- Balls queue in a tube ahead of a fast wheel. This part holds the first one back until the queue pushes it on.
- Datum: tube axis, directly under the wheel; x in the direction of travel, y sideways to the part's seat.
- Ball 40 mm, tube bore 42 mm. The wheel first touches a ball whose centre is about 14 mm before the datum.
- Seat: a flat PVC face at y = 31 mm. Through it and the tube wall runs a window 10 mm wide, from x = -18.5 to 16 mm.
- A motor can begins 27.6 mm above the axis, outside the seat.
- The feed can push with about 5 N. The part must let balls pass without locking and leave most of that push.
- Up to 100 balls a minute, and the tube may be turned to any side.
- Quantity: 500 a year.

I want a soft spring with a definite nose. Stainless spring strip, 0.4 mm thick, is laser cut to a T and bent. The crossbar, 42 x 7 mm, lies on the seat with a screw 17 mm either side of the window's middle, and stays clear of the motor. The arm is 7 mm wide, so it moves freely in the 10 mm window.

The arm is fixed downstream and slopes in against the balls at only 30 degrees. A steep arm could prop itself against the ball and lock; this one is pushed aside. Its nose reaches to 17 mm from the axis, 3 mm into the ball's path, and stops the ball's centre 22 mm before the wheel, 8 mm short of contact. The tip turns outwards, so the ball meets a rounded bend.

With 29 mm of free length, 3 mm of deflection takes about 3.5 N sideways and 470 MPa, well within hard strip. Along the tube the ball needs only some 0.7 N plus friction.

CAD program (CadQuery, mm):

```python
"""Retaining leaf. Holds the first ball of the queue back from the wheel, on an arm too flat to lock; z = 0 is its seat."""

from math import cos, radians, sin
import cadquery as cq

ST29_CLEAR = 3.2
BLOCK_BACK = 31
LEAF_T, LEAF_W, LEAF_BEND, LEAF_ROOT, LEAF_KNEE, LEAF_TIP_Y = 0.4, 7, 2, 22.5, 14.5, 17
LEAF_ANGLES = (30, 80)
LEAF_TAIL = 3
LEAF_BAR = 42
LEAF_SCREWS = [(LEAF_ROOT - LEAF_W / 2, s * 17) for s in (-1, 1)]

LEAF_R = LEAF_BEND + LEAF_T / 2
LEAF_LEG = round((BLOCK_BACK - LEAF_TIP_Y - 2 * LEAF_R * (1 - cos(radians(LEAF_ANGLES[0])))) / sin(radians(LEAF_ANGLES[0])), 1)


def polar(start, distance, angle):
    """The point at a distance and an angle from start."""
    return (start[0] + distance * cos(radians(angle)), start[1] + distance * sin(radians(angle)))


def leaf_bar():
    return (
        cq.Workplane("XY")
        .center(LEAF_ROOT - LEAF_W / 2, 0)
        .rect(LEAF_W, LEAF_BAR)
        .extrude(LEAF_T)
        .edges("|Z")
        .fillet(1)
        .faces(">Z")
        .workplane(origin=(0, 0, 0))
        .pushPoints(LEAF_SCREWS)
        .hole(ST29_CLEAR)
    )


def leaf_arm():
    inner, outer = LEAF_BEND, LEAF_BEND + LEAF_T
    # centres of the two bends, and the angles at which the bends start and end
    knee = (LEAF_KNEE, -LEAF_BEND)
    k0, k1 = 90, 90 + LEAF_ANGLES[0]
    nose = polar(polar(knee, 2 * LEAF_R, k1), LEAF_LEG, k1 + 90)
    n0, n1 = k1 + 180, k1 + 180 - LEAF_ANGLES[1]
    return (
        cq.Workplane("XZ")
        .moveTo(LEAF_ROOT, LEAF_T)
        .lineTo(LEAF_KNEE, LEAF_T)
        .threePointArc(polar(knee, outer, (k0 + k1) / 2), polar(knee, outer, k1))
        .lineTo(*polar(nose, inner, n0))
        .threePointArc(polar(nose, inner, (n0 + n1) / 2), polar(nose, inner, n1))
        .lineTo(*polar(polar(nose, inner, n1), LEAF_TAIL, n1 - 90))
        .lineTo(*polar(polar(nose, outer, n1), LEAF_TAIL, n1 - 90))
        .lineTo(*polar(nose, outer, n1))
        .threePointArc(polar(nose, outer, (n0 + n1) / 2), polar(nose, outer, n0))
        .lineTo(*polar(knee, inner, k1))
        .threePointArc(polar(knee, inner, (k0 + k1) / 2), (LEAF_KNEE, 0))
        .lineTo(LEAF_ROOT, 0)
        .close()
        .extrude(LEAF_W / 2, both=True)
    )


result = leaf_arm().union(leaf_bar(), clean=True)
```
